A felling head's saw runs inside a round housing lined with a replaceable wear strip, and this part keeps the strip's upper edge from moving inward into the teeth. Measured from the saw's axis, the housing wall's inside is at 730 mm radius, the 10 mm strip's inner face is at 719.8 mm, and the teeth sweep 711 mm; the strip covers 86° to each side of the rear centreline, its upper edge touches the underside of the frame's flat top plate, and the teeth come no nearer to that plate than 70 mm. Two tapped M12 holes for a hatch's bolts go through the plate on the left, 694 and 697 mm from the axis and 84° and 73° from the rear centreline; the bolts end 3 mm above its underside. Chips and stones strike the part, the strip must drop out downward once the housing is off, and 150 are needed a year.

The strip needs a fence on its inner side, fixed to the top plate and open below. A flat ring sector does this: S355 plate, cut to shape, with no bending because the curve lies in the plate's own plane.

Its outer edge is at 719 mm radius, which leaves 0.8 mm to the strip. Together with the wall it forms an 11 mm groove for a 10 mm strip, so a new one slides in by hand.

The bar is 12 mm thick. It overlaps the strip's edge by that much and still hangs 58 mm clear of the teeth, although it reaches in over them. Its 24 mm width gives a flat seat against the top plate, with an edge to weld along. That inner edge, at 695 mm radius, crosses the two hatch holes, so the weld leaves a 20 mm gap at each to keep out of their threads; the bolts end above the bar. It spans the same 172° as the strip, so no end of the strip is left unsupported.

The part in CadQuery (millimetres):

```python
"""Upper liner bar."""

import math
import cadquery as cq


def polar(radius, angle, centre=(0, 0)):
    return (centre[0] + radius * math.cos(math.radians(angle)), centre[1] + radius * math.sin(math.radians(angle)))


plate_t = 12
wall_t = 15
wall_r = 745
liner_t = 10
liner_angle = 86


def sector(inner, outer, start, end):
    """Part of a flat ring."""
    middle = (start + end) / 2
    return (
        cq.Workplane("XY")
        .moveTo(*polar(outer, start))
        .threePointArc(polar(outer, middle), polar(outer, end))
        .lineTo(*polar(inner, end))
        .threePointArc(polar(inner, middle), polar(inner, start))
        .close()
    )


liner_bar_r = wall_r - wall_t - liner_t - 1

result = sector(liner_bar_r - 24, liner_bar_r, -liner_angle, liner_angle).extrude(plate_t)
```
